- Holds a breaker closed against its opening spring, and lets go when a half-shaft turns.
- Datum: the latch's pivot; x right, z up. It is pressed on a 45 mm shaft.
- Held roller: 64 mm diameter at x 101.6, z -27.4. It pushes with 35 kN, 19° below +x.
- The roller swings on a 75 mm arm about x 86, z 46, and runs 60° anticlockwise as the breaker opens.
- Half-shaft: 20 mm diameter at x -150.4, z 10. It holds the latch's end down.
- A spring presses down at x -105, z 0 with 0.8 kN, on a pad with a 10 mm stem.
- The latch may swing 9° to let go, and must stay out of the way until the roller returns.
- A rubber bumper, 50 mm diameter at x -23.5, z -102.7, ends that swing: the latch's lower left flank strikes it.
- As the latch comes home, its tail's underside, at z -28, meets an oil damper at x -110, and a stop 0.5° past its place.
- Width available: 29 mm, the length of the half-shaft's flat.
- 300 a year.

The roller's push passes 7.2 mm beside the pivot, so the latch wants to fall away by itself. At the 150 mm tail that is 35 × 7.2/150 = 1.7 kN upward. The spring takes 0.6 kN of it, and the half-shaft holds only about 1.1 kN.

The holding face is flat and square to the push. On 25 mm of width the contact pressure is 0.418 × √(35 000 × 210 000/(25 × 32)) = 1270 MPa. That calls for a hard skin on a tough core: 20MnCr5, cut from plate, milled and case-hardened, with the bore ground afterwards.

Left sharp, the edge between the face and the horn would lie only 4 mm above the line of the push. The roller would run onto it once the latch had turned about 2°, still under load, and chip it. So the edge is rounded with 5 mm. Against the roller's 32 mm that counts as 4.32 mm, and even the full 35 kN then gives 0.418 × √(35 000 × 210 000/(25 × 4.32)) = 3450 MPa, under the 4000 MPa that hardened rollers bear at rest; a radius of less than 3.6 mm would go over that. The face stays flat to 2.2 mm above the line of the push, and the held roller's contact reaches only 1.52 × √(35 000 × 32/(25 × 210 000)) = 0.7 mm to each side of it.

Above the face a horn runs on in an arc. With the latch thrown 9°, the arc is concentric with the roller's path: 108 mm radius against 107 for the roller's outside. So the roller passes, and while the breaker is open it keeps the latch from springing back. The throat reaches 40 mm past the roller's centre, 8 mm more than its radius. A 10 mm hole in the tail takes the spring pad's stem.

The part in build123d (millimetres):

```python
"""Trip latch. A milled and hardened hook, with its origin on its pivot.
It is drawn lying flat: x is right, y is up (the brief's z), and its width runs along z.

The roller's push passes 7 mm beside the pivot, so the hook falls away once the half-shaft frees its tail.
While the breaker is open the roller lies on the horn and keeps the hook down."""

import math
from build123d import *

def polar(radius, angle, about=(0, 0)):
    return (about[0] + radius * math.cos(math.radians(angle)), about[1] + radius * math.sin(math.radians(angle)))


def heading(start, end):
    return math.degrees(math.atan2(end[1] - start[1], end[0] - start[0]))


def swung(point, angle, about=(0, 0)):
    return polar(math.dist(about, point), heading(about, point) + angle, about)


def shifted(point, by):
    return (point[0] + by[0], point[1] + by[1])


SWING = 60
ROLLER_ARM = 75
ROLLER_ANGLE = -78
ROLLER_D = 64
HOOK_PIVOT, HOOK_NORMAL, HOOK_SWING, HOOK_TAIL, HOOK_TAIL_DEPTH, HOOK_BELLY = (-86, -46), -19, 9, 150, 28, 116
HOOK_T = 25
HOOK_SPRING_ARM = 105
HOOK_SEAT = 45
HOOK_THROAT = 40
HOOK_EDGE = 5  # rounds the edge between holding face and horn, which the roller runs over under load
HOOK_FLANK = ((-40, -HOOK_TAIL_DEPTH), (35, -HOOK_BELLY))
PAD_STEM_D = 10
PAD_STEM = 12
UP = (Align.CENTER, Align.CENTER, Align.MIN)
MIDDLE = ((0, 0),)


def outline(*corners, on=Plane.XY):
    """A closed sketch through corners (x, y), or (x, y, radius) where one is rounded."""
    spots, turns = [Vector(c[0], c[1]) for c in corners], []
    for k, corner in enumerate(corners):
        here = spots[k]
        if len(corner) == 2:
            turns.append([here])
            continue
        back, ahead = (spots[k - 1] - here).normalized(), (spots[(k + 1) % len(spots)] - here).normalized()
        half, radius = math.acos(back.dot(ahead)) / 2, corner[2]
        reach = radius / math.tan(half)
        turns.append([here + back * reach, here + (back + ahead).normalized() * (radius / math.sin(half) - radius), here + ahead * reach])
    return joined(turns, on)


def joined(turns, on=Plane.XY):
    """A closed sketch of points and three-point arcs, with straight lines between them."""
    with BuildSketch(on) as sketch:
        with BuildLine():
            for k, turn in enumerate(turns):
                if (Vector(turns[k - 1][-1]) - Vector(turn[0])).length > 1e-6:
                    Line(turns[k - 1][-1], turn[0])
                if len(turn) == 3:
                    ThreePointArc(*turn)
        make_face()
    return sketch.sketch


def boss(diameter, start, end, at=MIDDLE, on=Plane.XY, mode=Mode.ADD):
    """Rounds on the piece that is being built, from start to end along the normal of a plane."""
    with Locations(*[on.location * Pos(x, y, min(start, end)) for x, y in at]):
        Cylinder(diameter / 2, abs(end - start), align=UP, mode=mode)


def bore(diameter, start, end, at=MIDDLE, on=Plane.XY):
    boss(diameter, start, end, at, on, Mode.SUBTRACT)


main = (-HOOK_PIVOT[0], -HOOK_PIVOT[1])
roller, centre = polar(ROLLER_ARM, ROLLER_ANGLE, main), swung(main, HOOK_SWING)

def by_roller(ahead, above, *radius):
    return (*shifted(roller, swung((ahead, above), HOOK_NORMAL)), *radius)

tip, end = by_roller(ROLLER_D / 2, 4), ROLLER_ANGLE + SWING + HOOK_SWING
reach, start = math.dist(centre, tip), heading(centre, tip)
back = polar(reach + 30, start + 6, centre)
heel = (-math.sqrt(HOOK_TAIL**2 - HOOK_TAIL_DEPTH**2), -HOOK_TAIL_DEPTH)
with BuildPart() as hook:
    throat = [tip, by_roller(ROLLER_D / 2, -HOOK_THROAT, 16), by_roller(-45, -HOOK_THROAT, 30)]
    hub = [(34, 38, 30), (-28, 38, 25), (-52, 0, 20)]
    extrude(outline(*throat, *hub, (-HOOK_TAIL, 0), heel, (*HOOK_FLANK[0], 30), (*HOOK_FLANK[1], 40), (150, -HOOK_BELLY, 40), back), HOOK_T)
    horn = [[tip, polar(reach, (start + end) / 2, centre), polar(reach, end, centre)], [polar(reach + 12, end, centre), polar(reach + 20, (start + end) / 2, centre), back]]
    extrude(joined(horn), HOOK_T)
    fillet(hook.edges().filter_by(Axis.Z).sort_by_distance(back)[0], 15)
    fillet(hook.edges().filter_by(Axis.Z).sort_by_distance(tip)[0], HOOK_EDGE)
    bore(HOOK_SEAT, 0, HOOK_T)
    bore(PAD_STEM_D, 0, PAD_STEM + 2, [(-HOOK_SPRING_ARM, HOOK_T / 2)], Plane.XZ)

result = hook.part
```
